The cap closes the top of a small outrunner motor and carries its turning half: steel ring, magnets and propeller. 12,000 a year.

Heights are from the motor's mounting face.
- The steel ring is 27.9 mm outside and 25.3 mm inside, from 3.3 to 13.0 mm.
- Fourteen magnets, each 21 degrees of arc, line the ring from 4.6 to 12.0 mm. They must sit evenly and not creep round. Their inner faces lie at 11.25 mm radius.
- The shaft's seat is 5.01 mm across. A 7.6 mm collar on it ends at 13.7 mm, and the cap rests on that.
- The propeller's 13 mm hub sits on top at 17.3 mm, clamped by a nut.
- The fixed coils reach 13.1 mm height at 8.8 mm radius. They run hot and need air.

It turns at 28,000 rpm with up to 0.17 N m and 13 N of lift, outdoors. Balance matters at that speed.

At 28,000 rpm the cap must run true and add little mass, and it mustn't short the magnets' flux. Aluminium 7075-T6 suits all three. It is turned, so spigot, bore and propeller seat share one axis, then milled and anodised.

A 25.34 mm spigot enters the ring for 4 mm with 0.04 mm of press, plus retaining compound. Fourteen pockets are milled through the spigot's lower 3 mm. The teeth left between them space the magnets, with half a degree of play, and stop them creeping.

The hub is 3.6 mm high, pressed and bonded on the shaft. It rests on the collar, so the nut's clamp goes straight through it. Three spokes 4.4 mm wide join hub and rim, and the windows between them let air reach the coils. The underside stays 0.6 mm above the coils' highest point. Putty under the crown trims the finished bell's balance.

The model, in build123d:

```python
"""Rotor cap. Its teeth space the magnets and key them. The finished bell is balanced to G6.3, 0.04 g mm, with putty under the crown."""

from math import radians, tan
from build123d import *

MAGNETS = 14
MAGNET_ANGLE = 21
MAGNET_Z = 4.6
MAGNET_H = 7.4
BELL_D, RING_BORE, RING_Z, RING_H = 27.9, 25.3, 3.3, 9.7  # the ring's wall returns the magnets' flux
RIM_H, SPIGOT_H, MAGNET_PLAY = 0.5, 4, 0.5  # the spigot's lower 3 mm are teeth between the magnets, which have half a degree of play
RING_PRESS = 0.04
CAP_INNER_R, CAP_HUB_R, CAP_UNDER, SEAT_Z, SEAT_D = 11.8, 6.2, 13.7, 17.3, 11.6
SPOKES, SPOKE_W, WINDOW_CORNER = 3, 4.4, 1.8
SHAFT_D = 5


def turned(profile):
    """The section of a round piece, from points (r, z)."""
    with BuildSketch(Plane.XZ, mode=Mode.PRIVATE) as sketch:
        with BuildLine():
            Polyline(profile, close=True)
        make_face()
    return sketch.sketch


LEAD_IN = 0.3
RING_TOP, MAGNET_TOP, SPIGOT_R = RING_Z + RING_H, MAGNET_Z + MAGNET_H, (RING_BORE + RING_PRESS) / 2
CAP_SPIGOT = [(SPIGOT_R - LEAD_IN, RING_TOP - SPIGOT_H), (SPIGOT_R, RING_TOP - SPIGOT_H + LEAD_IN), (SPIGOT_R, RING_TOP), (BELL_D / 2, RING_TOP)]
CAP_CROWN = [(SEAT_D / 2, SEAT_Z), (SEAT_D / 2 + 0.4, SEAT_Z - 0.4), (10.4, 15.2), (12.4, RING_TOP + RIM_H), (BELL_D / 2 - 0.2, RING_TOP + RIM_H), (BELL_D / 2, RING_TOP + RIM_H - 0.2)]
CAP_RECESS = [(CAP_INNER_R, RING_TOP - SPIGOT_H), (CAP_INNER_R, 12.7), (10.5, CAP_UNDER), (SHAFT_D / 2 + LEAD_IN, CAP_UNDER)]


def cap_windows():
    with BuildSketch(mode=Mode.PRIVATE) as sketch:
        Circle(CAP_INNER_R)
        Circle(CAP_HUB_R, mode=Mode.SUBTRACT)
        with PolarLocations(0, SPOKES):
            Rectangle(BELL_D, SPOKE_W, align=(Align.MIN, Align.CENTER), mode=Mode.SUBTRACT)
        fillet(sketch.vertices(), WINDOW_CORNER)
    return sketch.sketch


def magnet_pocket():
    """Runs through the spigot's wall; its flanks point at the axis."""
    slope = tan(radians(MAGNET_ANGLE + MAGNET_PLAY) / 2)
    inner, outer = CAP_INNER_R - 2.1, SPIGOT_R + 2.4
    with BuildSketch(mode=Mode.PRIVATE) as sketch:
        Polygon((inner, -inner * slope), (outer, -outer * slope), (outer, outer * slope), (inner, inner * slope), align=None)
        fillet(sketch.vertices(), 1.6)
    return sketch.sketch


with BuildPart() as part:
    revolve(turned(CAP_SPIGOT + CAP_CROWN[::-1] + [(SHAFT_D / 2, SEAT_Z), (SHAFT_D / 2, CAP_UNDER + LEAD_IN)] + CAP_RECESS[::-1]), Axis.Z)
    extrude(cap_windows(), SEAT_Z, mode=Mode.SUBTRACT)
    for k in range(MAGNETS):
        extrude(Rot(0, 0, k * 360 / MAGNETS) * magnet_pocket(), MAGNET_TOP, dir=(0, 0, 1), mode=Mode.SUBTRACT)

result = part.part
```
